House the camera of a drone's gimbal. Datum: the pitch axis at the head's middle; the head turns ±90 degrees about it. On one side, 22.5 mm out, it mounts to a motor with four M2 threads on a 16 mm circle and a 5 mm hollow shaft that brings the camera's cable. A crossbar stands 26 mm behind the axis and must never be touched. In front, 19 mm ahead of the axis, the shell meets a 45 mm square face plate. The plate's 40.5 mm square spigot enters 6.5 mm and has two M2 threads in its side opposite the motor, 4.5 mm behind the joint and 16.5 mm above and below the axis. The camera reaches 7 mm behind the axis. The motor's screws are tightened from inside, before the camera goes in; a snap-in cap for a 21 mm hole, gripping 5 mm deep, is available. Spray and dust occur. Build rate: 50 a year.

The crossbar rules out a square box: a 45 mm square has its rear corners 31.8 mm from the axis. I make the back a half-cylinder of radius 22.5 about the pitch axis, which keeps 3.5 mm from the bar at any angle.

The shell is sintered PA12 with 2 mm walls, light for the motor to turn. Its inside is 41 mm square at the front, 0.25 mm a side round the spigot.

The motor's wall is thickened to 2.5 mm under the four screws, with a 6 mm hole in its middle for the cable. Opposite, a 21 mm opening lets a key reach all four: their 3.8 mm heads on the 16 mm circle span 19.8 mm. A neck round that opening, 5 mm deep and 1.5 mm thick, gives the cap an edge to snap behind. Two 2.4 mm holes on the same side take the face plate's screws.

CAD program (OpenSCAD, mm):

```openscad
// Camera shell.

$fn = 96;

M2_CLEAR = 2.2;
HEAD = 45;
HEAD_R = 3;
HEAD_WALL = 2;
HEAD_FRONT = 19;
GM_PCD = 16;
GM_BORE = 5;
GM_SEAT = 2.5;
CAP_HOLE = 21;
CAP_NECK = 5;
FACE_SCREW = [-14.5, 16.5];
SIDES = [1, -1];
eps = 0.01;

// x along Y, y along Z, z along X
module on_yz(x = 0) {
    translate([x, 0, 0]) rotate([90, 0, 90]) children();
}

module head_section(half, r) {
    offset(r = r) square(2 * (half - r), center = true);
}

module head_body(wall, front) {
    half = HEAD / 2 - wall;
    r = HEAD_R - wall;
    hull() {
        // round back
        on_yz() rotate(-90) rotate_extrude(angle = 180)
            intersection() {
                head_section(half, r);
                translate([0, -half]) square([half, 2 * half]);
            }
        // straight sides, up to the open front
        rotate([90, 0, 0]) linear_extrude(front) head_section(half, r);
    }
}

difference() {
    head_body(0, HEAD_FRONT);

    // the room, less the motor's seat and the cap's neck
    difference() {
        head_body(HEAD_WALL, HEAD_FRONT + eps);
        on_yz(-HEAD / 2) cylinder(r = GM_PCD / 2 + 3, h = GM_SEAT);
        on_yz(HEAD / 2 - CAP_NECK) cylinder(r = CAP_HOLE / 2 + 1.5, h = CAP_NECK);
    }

    // the motor's bore and its four screws
    on_yz(-HEAD) linear_extrude(HEAD) {
        circle(GM_BORE / 2 + 0.5);
        for (a = [45:90:315])
            rotate(a) translate([GM_PCD / 2, 0]) circle(M2_CLEAR / 2);
    }

    // a key reaches the motor's screws through the large hole
    on_yz() linear_extrude(HEAD) {
        circle(CAP_HOLE / 2);
        for (s = SIDES)
            translate([FACE_SCREW[0], s * FACE_SCREW[1]]) circle(1.2);
    }
}
```
